Each drive wheel of a small indoor robot sits on a trailing arm that swings 4 degrees each way about this pin. From the pin's middle, the fork that holds it has its outer faces at 25 mm and its inner faces at 14.2 mm on each side, bored 10 H7, and the arm between has two plastic bushes of 10 mm bore whose bearing lengths are centred 9 mm from the middle. At peak thrust the arm puts 185 N across the pin and a tilting moment of 12 N m on it; floors are mopped, nobody will grease it, and 600 are needed a year.

Bending between fork and bushes settles the strength. The cheeks' centres are 39.2 mm apart, so the moment gives 12 / 0.0392 = 306 N at each, and half the cross load adds 93 N. Over the 10.6 mm to the bush's centre that makes 4.2 N m, or 44 MPa in a pin of 9.96 mm. Stainless 304 carries this easily, and it needs no plating that could wear in the bushes or change the fit.

The diameter slides into both the 10 H7 bores and the bushes. The bar is turned at both ends and then ground centreless, which gives one true diameter over the full length.

A groove 1.1 mm wide and 9.6 mm in diameter starts flush with each outer face of the fork, for a standard 10 mm circlip. The grooves lie outside the bent length. The pin is 57 mm long, which leaves 2.4 mm beyond each groove, and 0.5 mm chamfers lead it through the bushes.

The model, in CadQuery:

```python
"""Pivot pin."""

import cadquery as cq

SIDES = (1, -1)  # the pin's two ends, along z
BLOCK_W = 50
PIN_D, PIN_L, PIN_GROOVE_W = 9.96, BLOCK_W + 7, 1.1
CIRCLIP_GROOVE = 9.6  # groove diameter

pin = cq.Workplane("XY").circle(PIN_D / 2).extrude(PIN_L / 2, both=True)
pin = pin.faces("<Z or >Z").edges().chamfer(0.5)

groove = (
    cq.Workplane("XY")
    .circle(PIN_D)
    .circle(CIRCLIP_GROOVE / 2)
    .extrude(PIN_GROOVE_W / 2, both=True)
)
for s in SIDES:  # DIN 471 grooves
    pin = pin.cut(groove.translate((0, 0, s * (BLOCK_W + PIN_GROOVE_W) / 2)))

result = pin
```
